A small centrifugal fan gives a robot vacuum cleaner its suction, 1,300 Pa at 15,000 rpm. This is its bladed wheel, which turns clockwise seen from the inlet.

From the motor's face, the 2 mm shaft reaches z 10.6 and is knurled to 2.15 mm. Screw heads beside it stand up to z 3.4. The housing's wall comes within 32 mm of the axis. A separate shroud ring is welded onto the blades at z 11.6; its lip, 23.7 mm across, reaches 1 mm down between their inner ends. The air carries fine dust that has passed the filter. 100,000 are needed each year, and balance matters more than looks.

Pressure sets the diameter. At 58.6 mm the tip runs at 46 m/s, and 0.5 x 1.2 x 46² gives about 1,270 Pa with an assumed pressure coefficient of 0.5. That is just short of the target, so it is to be tested. There is still 2.7 mm to the housing's wall.

I mould it in acetal, which is tough and keeps its grip on the shaft. The spin stress is at most about 1,410 x 46² = 3 MPa.

The back disc is 1.2 mm thick and starts at z 4, 0.6 mm above the screw heads. Seven blades, 6.4 mm high, end at the shroud's plane. They lean backward by 60 degrees of arc from root to tip, which keeps the motor's load steadier when the filter clogs than radial blades would. Their inner ends just clear the shroud's lip, which centres on them.

The hub is a cone that turns the air outward. Its 1.95 mm bore grips the knurl over about 6.3 mm, beyond a 0.3 mm lead-in.

The model, in build123d:

```python
"""Impeller."""

import math
from build123d import *

DRAFT = 1.0
DEEP_DRAFT = 0.6
LEAD_IN = 0.4
SHAFT_D = 2.0
IMPELLER_D, IMPELLER_Z, IMPELLER_T, BLADE_H, BLADES = 58.6, 4.0, 1.2, 6.4, 7
BLADE_LINE = [(12.5, 0), (20.5, 36), (28.5, 60)]  # radius and angle along a backward blade; it turns clockwise from above


def tan(angle):
    return math.tan(math.radians(angle))


def polar(r, angle, about=(0, 0)):
    return about[0] + r * math.cos(math.radians(angle)), about[1] + r * math.sin(math.radians(angle))


def outline(points):
    """A polygon; a third number in a point rounds that corner."""
    with BuildSketch() as sketch:
        Polygon(*[p[:2] for p in points], align=None)
        for x, y, radius in (p for p in points if len(p) > 2):
            fillet(sketch.vertices().sort_by_distance((x, y, 0))[0], radius)
    return sketch.face()


def tapered(face, z0, z1, draft=DRAFT):
    """The face, laid at z0 and extruded to z1; it narrows by the draft on the way."""
    with BuildPart() as part:
        with BuildSketch():
            add(face)
        extrude(amount=abs(z1 - z0), taper=draft)
    return Pos(0, 0, z0) * (part.solid() if z1 > z0 else part.solid().mirror(Plane.XY))


def turned(points, arc=360, start=0):
    """A profile (radius, height) revolved about z."""
    with BuildPart() as part:
        with BuildSketch(Plane.XZ.rotated((0, 0, start))):
            add(outline(points))
        revolve(axis=Axis.Z, revolution_arc=arc)
    return part.solid()


def bore(at, d, mouth, end, lead_in=LEAD_IN, draft=DEEP_DRAFT):
    """A cored hole of diameter d at its mouth, with a lead-in chamfer."""
    way = math.copysign(1, end - mouth)
    r = d / 2
    return Pos(*at) * turned([(0, mouth), (r + lead_in, mouth), (r, mouth + way * lead_in), (r - abs(end - mouth) * tan(draft), end), (0, end)])


def cut(shapes):
    add(shapes, mode=Mode.SUBTRACT)


BLADE_Z = IMPELLER_Z + IMPELLER_T
SHROUD_Z = BLADE_Z + BLADE_H

with BuildSketch() as blade:
    with BuildLine():
        line = ThreePointArc(*[polar(*p) for p in BLADE_LINE], mode=Mode.PRIVATE)
        offset(line, amount=0.6)
    make_face()
with BuildPart() as part:
    with BuildSketch(Plane.XY.offset(IMPELLER_Z)):
        Circle(IMPELLER_D / 2)
    extrude(amount=IMPELLER_T)
    add(turned([(0, BLADE_Z), (4.5, BLADE_Z), (2.8, BLADE_Z + 1.5), (2.2, SHROUD_Z - 1), (0, SHROUD_Z - 1)]))
    with PolarLocations(0, BLADES):
        add(tapered(blade.face(), BLADE_Z, SHROUD_Z))
    cut(bore((0, 0), SHAFT_D - 0.05, IMPELLER_Z, SHROUD_Z, 0.3, 0))

result = part.part
```
